This is the main body of a hip drive in a walking exoskeleton. It holds the drive and carries the adjustable thigh bar. Sizes in mm: y down from the hip axis, z outward from the inner face of the hip link.

- Output bearing 90 × 13, from z = 12 to 25, clamped by a ring with twelve M3 on a 96 circle.
- Reducer ring 85 across, seated at z = 38, twelve M4 on 75; true to the bearing.
- Motor cartridge 64 across at y = 105, reaching in to z = 14.1 with its sensor and lead. Its lugs rest at z = 40 on four M4 at ±21 and ±35, and it slides ±1.5.
- Circuit board 50 × 120 at y = 217, z = 21, four M3 at 42 × 100.
- Thigh bar 48 wide, outer face at z = 9. It has M5 holes in pairs 33 apart, 164, 189, 214 and 239 above the knee. Hip to knee: 365 to 485, in steps of 15 or less.
- Nothing below y = 290, where the knee comes up.
- Holder of the upper thigh cuff, in line with the bar: four M5 at ±16.5, y = 61 and 86. Leg shell: four M3 at ±34, y = 62 and 143, on the face at z = 12.
- Joint sensor inside, at z = 32: two M2.5 on a 74 circle, 30° to each side of straight down; its lead leaves outward at y = 49.5.
- A 3 mm dowel clocks the bearing's ring, 48.5 from the axis and 3° from straight down, toward the program's +X.
- Two cable clips on the rear side: M3 at y = 76, z = 35 and at y = 132, z = 29. The same body serves both legs, so both sides have these threads.
- Peak torque 123 N m. 200 a year.

One body has to keep bearing, reducer, motor and bar in line under 123 N m, so I mill it from 7075-T6 plate and anodise it with the seats masked. Two set-ups do the milling; the cable clips' threads in the sides follow. The first bores the bearing's seat and, with it, a 66 bore that is the datum for the reducer's pilot on the other side.

The bearing's seat is 12.85 deep, so the bearing stands 0.15 proud and its ring always clamps it. The motor's well is a slot 66 wide and 3 longer than that, which lets the cartridge slide to tighten the belt.

On the inner side a groove 48.3 wide and 8 deep guides the bar by its flanks. Ten rows of M5 threads at 12.5, half the bar's pitch, give 362.5 to 487.5. The floor between groove and board bay is 9 thick, nearly two thread diameters. The board rests on four ledges placed between those rows. The rail ends at y = 282.5.

CAD program (CadQuery, mm):

```python
"""Short drive chassis, for the hip: its rail ends early, so that the knee can come up. Y points up from the hip axis, so the brief's y is -Y here."""

import math
import cadquery as cq

PITCH = {2.5: 0.45, 3: 0.5, 4: 0.7, 5: 0.8, 6: 1, 10: 1.5, 16: 2}
PRESS = 0.01
LEAD_IN = 0.5
REAM_SHORT = 0.6
CLOCK_D = 3
CLOCK_L = 8
CLOCK_R = 48.5
CLOCK_Z = 9.5
HIP_CLOCK = -87
CLAMP_GAP = 0.15  # the clamping ring (retainer) stands off the case's face by more than the bearing's width may fall short (0.1), so it always clamps the bearing
ROLLER_OD = 90
ROLLER_W = 13
ROLLER_Z = 12
RETAINER_CIRCLE = 96
RETAINER_SCREWS = 12
LEAD_WAY = (14, 6.4)
LEAD_WAY_Y = -45
READER_R = 37
READER_ANGLE = 30
SPLINE_D = 85
SPLINE_CIRCLE = 75
SPLINE_SCREWS = 12
SPLINE_Z = 38
FLEX_Z = 28
TEETH = 30
BELT_PITCH = 3
BELT_TEETH = 100
MOTOR_Y = -(BELT_TEETH - TEETH) * BELT_PITCH / 2
CAN_D = 65
LUG_Z = 40
MOTOR_BOLT = (21, 35)
MOTOR_SLIDE = 1.5
CASE_D, CASE_NECK_D, CASE_TOP, CAVITY_D, CAVITY_TOP, CUP_ROOM = 105, 93, 47, 82, 32, 66
BODY_W, BODY_END, TAIL_TOP, MOTOR_FLOOR, MOTOR_NECK = 74, -150, 30, 14, -47
RAIL_W = 60
RAIL_START = -54
HIP_RAIL_END = -282.5
RAIL_Z = 9
LIP_Z = 1
BAR_W = 48
ROW_X, ROW_PITCH, FIRST_ROW = 16.5, 25, -61
ROW_STEP = ROW_PITCH / 2
HOLDER_ROWS = (FIRST_ROW, FIRST_ROW - ROW_PITCH)
RAIL_ROWS = [FIRST_ROW - ROW_STEP * k for k in range(8, 20)]
BAY_W, BAY_START, BAY_WALL, BAY_CORNER, BAY_FLOOR, LEDGE = 53, -154.5, 2.5, 5.5, 18, (17.5, 6.5)
BOARD_Z = 21
BOARD_Y, BOARD_BOLT = RAIL_ROWS[4] - ROW_STEP / 2, (21, 4 * ROW_STEP)  # its ledges lie between the rail's rows
TICKS, TICK = 11, (14, 1, 0.3)  # scale on the floor of the rail, read at the top of the bar
TRAY_BOLTS = [(x, y) for x in (-34, 34) for y in (-62, -143)]
SLIDE_TOP = -153
SHORTER = 3 * ROW_STEP
CLIP_HOLES = [(-132, 29), (-76, 35)]


def sin(a):
    return math.sin(math.radians(a))


def cos(a):
    return math.cos(math.radians(a))


def tan(a):
    return math.tan(math.radians(a))


def polar(r, a):
    return r * cos(a), r * sin(a)


def circle_of(d, count, start=0):
    return [polar(d / 2, start + 360 * k / count) for k in range(count)]


def four(x, y, y0=0):
    return [(i * x, y0 + j * y) for i in (-1, 1) for j in (-1, 1)]


def rows(ys):
    return [(x, y) for y in ys for x in (-ROW_X, ROW_X)]


def level(z):
    return cq.Workplane("XY", origin=(0, 0, z))


def above(points, z):
    return [cq.Location(cq.Vector(x, y, z)) for x, y in points]


def below(points, z):
    return [cq.Location(cq.Vector(x, y, z), cq.Vector(1, 0, 0), 180) for x, y in points]


def both_sides(half):
    """A whole outline from its half on +x, which starts at the bottom."""
    return [*half, *((-p[0], *p[1:]) for p in reversed(half))]


def outline(z, corners):
    """A closed wire at z through corners (x, y) or (x, y, radius)."""
    ends = []
    for before, here, after in zip([corners[-1], *corners], corners, [*corners[1:], corners[0]]):
        p = cq.Vector(*here[:2])
        a, b = (cq.Vector(*before[:2]) - p).normalized(), (cq.Vector(*after[:2]) - p).normalized()
        r, half = here[2] if len(here) > 2 else 0, math.degrees(a.getAngle(b)) / 2
        points = (p + a * (r / tan(half)), p + (a + b).normalized() * (r / sin(half) - r), p + b * (r / tan(half)))
        ends.append([(q.x, q.y) for q in points] if r else [(p.x, p.y)])
    wire = level(z).moveTo(*ends[-1][-1])
    for start, *arc in ends:
        wire = wire.lineTo(*start)
        if arc:
            wire = wire.threePointArc(*arc)
    return wire.close()


def spun(profile):
    """The solid of revolution about Z of points (radius, z)."""
    return cq.Workplane("XZ").polyline(profile).close().revolve(360, (0, 0, 0), (0, 1, 0))


def drill_point(d, depth):
    return [(d / 2, -depth), (0, -depth - d / 2 / tan(59))]


def holes(profile, places):
    """What a hole of this profile takes away at each place."""
    tool = spun([(0, 0), *profile]).val()
    return cq.Workplane(obj=cq.Compound.makeCompound([tool.moved(place) for place in places]))


def drilled(d, depth):
    return [(d / 2, 0), *drill_point(d, depth)]


def through(d, depth):
    return [(d / 2, 0), (d / 2, -depth), (0, -depth)]


def tapped(m, depth):
    core = m - PITCH[m]
    return [(m / 2, 0), (m / 2, -depth), (core / 2, -depth), *drill_point(core, depth + 2 * PITCH[m])]


def reamed(d, depth):
    return drilled(d, depth + REAM_SHORT)


def seat(d, depth):
    """A bore with its lead-in."""
    return [(d / 2 + LEAD_IN, 0), (d / 2, -LEAD_IN), (d / 2, -depth), (0, -depth)]


RETAINER_BOLTS = circle_of(RETAINER_CIRCLE, RETAINER_SCREWS, 15)
SPLINE_BOLTS = circle_of(SPLINE_CIRCLE, SPLINE_SCREWS, 15)
READER_BOLTS = [polar(READER_R, -90 + a) for a in (-READER_ANGLE, READER_ANGLE)]


def chassis_body(case_d, end, z, top):
    """The gear case, and the body below it as far as end, from z to top."""
    half, neck = BODY_W / 2, RAIL_W / 2
    tail = [(neck, end, 3), (neck, BODY_END - 14, 12), (half, BODY_END, 12)] if end < BODY_END else [(half, end, 8)]
    return (
        outline(z, both_sides([*tail, (half, 0)]))
        .extrude(top - z)
        .union(level(z).circle(case_d / 2).extrude(top - z))
        .edges("|Z")
        .filter(lambda e: abs(abs(e.Center().x) - half) < 0.01 and -case_d / 2 < e.Center().y < 0)
        .fillet(9)
    )


def bay_plan(end):
    """The bay of the joint board, which lies on four ledges."""
    side, nose, half = BAY_W / 2, LEDGE[0], LEDGE[1] / 2
    notches = [p for y in (BOARD_Y - BOARD_BOLT[1], BOARD_Y + BOARD_BOLT[1]) for p in ((side, y - half, 3.5), (nose, y - half, 3), (nose, y + half, 3), (side, y + half, 3.5))]
    return outline(BAY_FLOOR, both_sides([(side, end + BAY_WALL, BAY_CORNER), *notches, (side, BAY_START, BAY_CORNER)]))


def clip_place(hand, y, z):
    """The screw of a cable clip on the rear side of a chassis, at y and z."""
    return cq.Plane((-hand * BODY_W / 2, y, z), (0, 0, -1), (-hand, 0, 0)).location


end = HIP_RAIL_END
fixed_rows = HOLDER_ROWS
first_tick = SLIDE_TOP + SHORTER
clock = HIP_CLOCK
clips = CLIP_HOLES

case_face, bay_end = ROLLER_Z + CLAMP_GAP, end + BAY_WALL
centre = [(0, 0)]

part = chassis_body(CASE_D, end, ROLLER_Z, TAIL_TOP).union(chassis_body(CASE_NECK_D, BODY_END, TAIL_TOP, CASE_TOP))
# the face for the motor's lugs
part = part.cut(level(LUG_Z).center(0, MOTOR_NECK + BODY_END / 2).rect(CASE_D, -BODY_END).extrude(CASE_TOP))
# the rail, in which the next bar slides
part = part.union(outline(LIP_Z, both_sides([(RAIL_W / 2, end, 3), (RAIL_W / 2, RAIL_START, 3)])).extrude(ROLLER_Z - LIP_Z))
part = part.cut(level(0).center(0, end / 2).rect(BAR_W + 0.3, -end + 2).extrude(RAIL_Z))
# seat of the crossed roller bearing, 90 H7, which stands proud of the face; and room for the hub
part = (
    part.cut(level(case_face - 1).circle(CASE_D / 2 + 0.5).extrude(1))
    .cut(holes(seat(ROLLER_OD, ROLLER_W - CLAMP_GAP), below(centre, case_face)))
    .cut(holes(through(CAVITY_D, CAVITY_TOP - case_face), below(centre, case_face)))
)
# bored with that seat, it is the datum for the other side
part = part.cut(holes(seat(CUP_ROOM, CASE_TOP), below(centre, CAVITY_TOP)))
# pilot of the circular spline, 85 H7
part = part.cut(holes(seat(SPLINE_D, CASE_TOP - SPLINE_Z), above(centre, CASE_TOP)))
# way for the joint encoder's lead
part = part.cut(level(FLEX_Z - 1).center(0, LEAD_WAY_Y).slot2D(*LEAD_WAY, 90).extrude(CASE_TOP))
# well of the motor, and way for its encoder's cable
part = part.cut(level(MOTOR_FLOOR).center(0, MOTOR_Y).slot2D(2 * MOTOR_SLIDE + CAN_D + 1, CAN_D + 1, 90).extrude(LUG_Z))
part = part.cut(level(MOTOR_FLOOR).center(0, BODY_END).slot2D(40, 12, 90).extrude(LUG_Z))
part = part.cut(bay_plan(end).extrude(LUG_Z))
part = part.cut(level(BOARD_Z).center(0, BOARD_Y).rect(BAY_W, 2 * BOARD_BOLT[1] + LEDGE[1] + 7.4).extrude(LUG_Z))
part = part.cut(
    level(RAIL_Z)
    .pushPoints([(0, first_tick - ROW_STEP * k) for k in range(TICKS)])
    .slot2D(TICK[0], TICK[1] + 0.1)
    .extrude(TICK[2])
)
part = (
    part.cut(holes(tapped(3, 8), below(RETAINER_BOLTS, case_face) + below(TRAY_BOLTS, ROLLER_Z)))
    .cut(holes(reamed(CLOCK_D - PRESS, CLOCK_Z + CLOCK_L - case_face), below([polar(CLOCK_R, clock)], case_face)))
    .cut(holes(through(4, SPLINE_Z - CAVITY_TOP), above(SPLINE_BOLTS, SPLINE_Z)))
    .cut(holes(through(2.5, SPLINE_Z - CAVITY_TOP), below(READER_BOLTS, CAVITY_TOP)))
    .cut(holes(tapped(4, 12), above(four(*MOTOR_BOLT, MOTOR_Y), LUG_Z)))
    .cut(holes(tapped(3, 6), above(four(*BOARD_BOLT, BOARD_Y), BOARD_Z)))
    .cut(holes(tapped(5, 10), below(rows(fixed_rows[:1]), RAIL_Z)))
    .cut(holes(through(5, BAY_FLOOR - RAIL_Z), below(rows([fixed_rows[1], *(y for y in RAIL_ROWS if y > bay_end + 5)]), RAIL_Z)))
    .cut(holes(tapped(3, 7), [clip_place(hand, *hole) for hand in (1, -1) for hole in clips]))
)

result = part
```
